Guard rails on a work platform must lean −10°, 0° or +10° to suit the trees. A worker lifts the rail by 20 mm, swings it and drops it into its new position, without tools. Each post stands between two identical upright plates, 44 mm apart. Design the plate.

Origin is the post's pivot with the rail down; x is the direction of lean.
- Pivot: a 14 mm steel bush in each plate.
- Lock: a second 14 mm bush on the post at (9, −142) when upright. It runs in the outer plate only.
- The inner plate is fixed to, and the outer one braced from, a deck beam that spans heights from −159 to −109 mm. The plate may not hang lower.
- A person pushes with 500 N, 935 mm above the pivot; one post may take it all.
- Rain, leaves and resin.
- 200 plates a year.

Gravity does the locking, so the whole mechanism can be cut into one flat plate. It is 5 mm S355, laser-cut and galvanised.

The pivot runs in an upright slot that allows 20 mm of lift. Below it, an arc-shaped slot joins three notches, one for each lean, about 25 mm apart. Lifted, the lower bush travels along the arc; dropped, it sits in a notch. All slots are 15.2 mm wide for the 14 mm bushes, which leaves room for zinc and dirt.

The push puts 500 × 935 / 142 = 3.3 kN on the side of a notch. The narrowest land between notches is 9.3 mm, so shear there is about 71 MPa.

The plate is 112 mm wide round the gate and down to its foot. Above that it tapers to 46 mm at the top, with rounded corners, as only the pivot slot is left there. At least 10 mm of metal stays below the notches.

CAD program (FreeCAD, mm):

```python
"""Rail cheek. Origin on the rail's pivot, at the foot of its slot. The gate below has a notch for each lean."""

import math

import FreeCAD as App
import Part
from FreeCAD import Vector

SIDE_LOW = 1228
RAIL_LEANS, RAIL_LIFT = (-10, 0, 10), 20
RAIL_Z = 1387
GATE_PIN = (9, -142)
GATE_W = 15.2
CHEEK_T, CHEEK_X, CHEEK_Z, CHEEK_KNEE, CHEEK_NOSE = 5, (-56, 56), (SIDE_LOW - RAIL_Z, 38), -62, 23
RAIL_BUSH_D = 14

(inner, outer), (low, top) = CHEEK_X, CHEEK_Z
play = GATE_W - RAIL_BUSH_D
pin = Vector(GATE_PIN[0], 0, GATE_PIN[1])
notches = [App.Rotation(Vector(0, 1, 0), lean).multVec(pin) for lean in RAIL_LEANS]
seated, lifted = Vector(0, 0, play / 2), Vector(0, 0, RAIL_LIFT - play / 2)
half_w, swing = GATE_W / 2, pin.Length
side, up = Vector(half_w, 0, 0), Vector(0, 0, half_w)


def line(a, b):
    return Part.LineSegment(a, b).toShape()


def arc(a, b, c):
    return Part.Arc(a, b, c).toShape()


def slab(wire, thickness):
    """Extrude a wire in the XZ plane, half the thickness each way."""
    solid = Part.Face(wire).extrude(Vector(0, thickness, 0))
    solid.translate(Vector(0, -thickness / 2, 0))
    return solid


def gate_floor(x):
    """Point at x on the lower edge of the gate's arc."""
    return lifted + Vector(x, 0, -math.sqrt((swing + half_w) ** 2 - x ** 2))


# Plate
points = [(inner, low), (outer, low), (outer, CHEEK_KNEE), (CHEEK_NOSE, top), (-CHEEK_NOSE, top), (inner + 9, CHEEK_KNEE), (inner, CHEEK_KNEE), (inner, low)]
plate = slab(Part.makePolygon([Vector(x, 0, z) for x, z in points]), CHEEK_T)
nose = [e for e in plate.Edges if abs(e.CenterOfMass.z - top) < 0.01 and abs(e.Length - CHEEK_T) < 0.01]
plate = plate.makeFillet(12, nose)

# Slot for the pivot
slot = Part.Wire([
    line(lifted + side, seated + side),
    arc(seated + side, seated - up, seated - side),
    line(seated - side, lifted - side),
    arc(lifted - side, lifted + up, lifted + side),
])

# Gate: the notches from right to left, then back along the top of the arc
first, last = notches[0] + lifted, notches[-1] + lifted
roof = [lifted + notch * (1 - half_w / swing) for notch in notches]
edges = []
start = first + side
for i, notch in enumerate(notches):
    foot = notch + seated
    end = last - side if i == len(notches) - 1 else gate_floor(notch.x - half_w)
    edges += [
        line(start, foot + side),
        arc(foot + side, foot - up, foot - side),
        line(foot - side, end),
    ]
    if i < len(notches) - 1:
        start = gate_floor(notches[i + 1].x + half_w)
        edges.append(arc(end, gate_floor((end.x + start.x) / 2), start))
edges += [
    arc(last - side, last + up, roof[-1]),
    arc(roof[-1], roof[1], roof[0]),
    arc(roof[0], first + up, first + side),
]
gate = Part.Wire(edges)

result = plate.cut(slab(slot, 2 * CHEEK_T)).cut(slab(gate, 2 * CHEEK_T))
Part.show(result)
```
